Each arm of our spraying drone has a cable hole between the body and the hollow arm, and spray that gets into the arm must not reach the electronics. Design the piece that shuts this hole round the leads.

The hole is round, 27.9 mm across, through a plastic wall 2.8 mm thick. The piece goes in from the body side, where the wall is flat for at least 20 mm round the hole's centre. Behind the wall the arm's tube begins; it leaves 29 mm clear across. Three leads pass through side by side: two of 4.5 mm and one of 2.4 mm. Their plugs go on afterwards. The leads shift a little when the arm is folded, and everything vibrates. It must come out by hand for repairs. We need 8,000 a year.

One soft piece can seal both the hole and the leads, so I make it of EPDM, which stands water and weather, compression moulded with three pins for the lead holes.

The body is 28.4 mm across in a 27.9 mm hole. That squeeze displaces about 22 mm² of section, while the lead holes, each 0.1 mm larger than its lead, have under 2 mm² of gap to close. So the leads thread through easily, and the bung grips them once it is pushed home. The two power leads sit 7 mm apart, which leaves 2.4 mm of rubber between their holes.

A flange 32 mm across and 2 mm thick stops it at the wall and gives fingers an edge to pull. The plug is 6 mm long, so it passes right through the wall, and its last 2 mm taper to 26 mm to find the hole.

CAD program (CadQuery, mm):

```python
"""Cable bung. It shuts an arm's cable way; squeezed into it, it closes on the leads. x from the wall's face on the body side, into the arm."""

import cadquery as cq

CABLE_WAY = 28
POWER_LEAD_D, SIGNAL_LEAD_D = 4.5, 2.4
ARM_LEADS = [(3.5, -2, POWER_LEAD_D), (-3.5, -2, POWER_LEAD_D), (0, 4, SIGNAL_LEAD_D)]  # y, z and size of plus, minus and the pulse line in the bung
BUNG_FLANGE, BUNG_LENGTH = (32, 2), 6

r, (flange_d, flange_t) = CABLE_WAY / 2 + 0.2, BUNG_FLANGE
bung = (
    cq.Workplane("XY")
    .polyline([
        (-flange_t, 0),
        (-flange_t, flange_d / 2 - 0.1),
        (0, flange_d / 2),
        (0, r),
        (BUNG_LENGTH - 2, r - 0.1),
        (BUNG_LENGTH, r - 1.2),
        (BUNG_LENGTH, 0),
    ])
    .close()
    .revolve(360, (0, 0, 0), (1, 0, 0))
)
for y, z, d in ARM_LEADS:
    lead = cq.Workplane("YZ", origin=(-flange_t, y, z)).circle(d / 2 + 0.05).extrude(flange_t + BUNG_LENGTH)
    bung = bung.cut(lead)

result = bung
```
